Between a robot's forearm beam and the round housing of its roll drive we need an adapter that keeps the two in line.

Datum: the housing's rear face, z toward the beam. The housing is 58 mm across, with a 45 mm bore and four M2.5 threads on a 51 mm circle at 30°, 150°, 210° and 330°. The beam's end is 27.4 mm along x and 26 mm along y. It has a 22 mm bore and M3 threads at x = ±11, y = ±10.

The beam is fitted first, and the housing must then go on with the beam in place. A cable plug 12.4 mm wide passes through the middle. The joint sees up to 14 N m of bending and 10 N m of twist. A drive board sits inside the bore, its near face 5.9 mm below the datum, with leads behind it. Make 1,000 a year.

Both neighbours centre on round bores, so this is a turned part with a spigot on each side, in 6061. A ring 1.5 mm high and 1.5 mm wide enters the housing's 45 mm bore and leaves the middle free for the board's leads. On the other face a 2 mm spigot enters the beam's 22 mm bore. The hole through it is 18 mm, so the 12.4 mm plug passes.

The flange between them is 58 mm across and 3 mm thick. Four M3 screws go in from the housing's side and are countersunk, so nothing stands up into the board's bay. With rows 20 mm apart, 14 N m pulls about 350 N on each screw of a pair.

The housing's four M2.5 screws go in from the beam's side. On their 51 mm circle the heads clear the beam by about 6 mm, which leaves room for a key. All eight holes are drilled in a jig.

The part in CadQuery (millimetres):

```python
"""Forearm end plate."""

import math
import cadquery as cq

lead = 0.3
slip = 0.03
clearance = {2: 2.4, 2.5: 2.9, 3: 3.4, 4: 4.5, 5: 5.5}
sunk_head = 2.24  # ISO 10642, in thread diameters

d = 58  # outside of housing and gear cap
rear_d = 45  # seat of the rear cap
screw = 2.5
screw_r = 25.5

rear_angles = (30, 150, 210, 330)
end_plate_t = 3
spigot_h = 1.5
shank_bore = 22
shank_screws = (10, 11)


def eased(*profile):
    """A profile whose corners (radius, z, chamfer) are broken."""
    out = []
    for before, (r, z, *edge), after in zip(profile[-1:] + profile, profile, profile[1:] + profile):
        for other in (before, after) if edge else ():
            share = edge[0] / math.dist((r, z), other[:2])
            out.append((r + (other[0] - r) * share, z + (other[1] - z) * share))
        out += [] if edge else [(r, z)]
    return out


hole_r = shank_bore / 2 - 2
spigot_r = (rear_d - slip) / 2
shank_r = (shank_bore - slip) / 2

# z from the housing's rear face, outward. A spigot ring centres the cap.
end_plate_profile = eased(
    (hole_r, 0, 1),
    (spigot_r - 1.5, 0),
    (spigot_r - 1.5, -spigot_h),
    (spigot_r, -spigot_h, lead),
    (spigot_r, 0),
    (d / 2, 0, lead),
    (d / 2, end_plate_t, 0.5),
    (shank_r, end_plate_t),
    (shank_r, end_plate_t + 2, lead),
    (hole_r, end_plate_t + 2, 0.5),
)
rear_screws = [
    (screw_r * math.cos(math.radians(a)), screw_r * math.sin(math.radians(a))) for a in rear_angles
]

plate = (
    cq.Workplane("XZ")
    .polyline(end_plate_profile)
    .close()
    .revolve(360, (0, 0, 0), (0, 1, 0))
    # screws into the housing
    .copyWorkplane(cq.Workplane("XY", origin=(0, 0, end_plate_t)))
    .pushPoints(rear_screws)
    .hole(clearance[screw])
    # screws into the shank, sunk from the housing's side
    .copyWorkplane(cq.Workplane("YX"))
    .rarray(2 * shank_screws[0], 2 * shank_screws[1], 2, 2)
    .cskHole(clearance[3], sunk_head * 3, 90)
)

result = plate
```
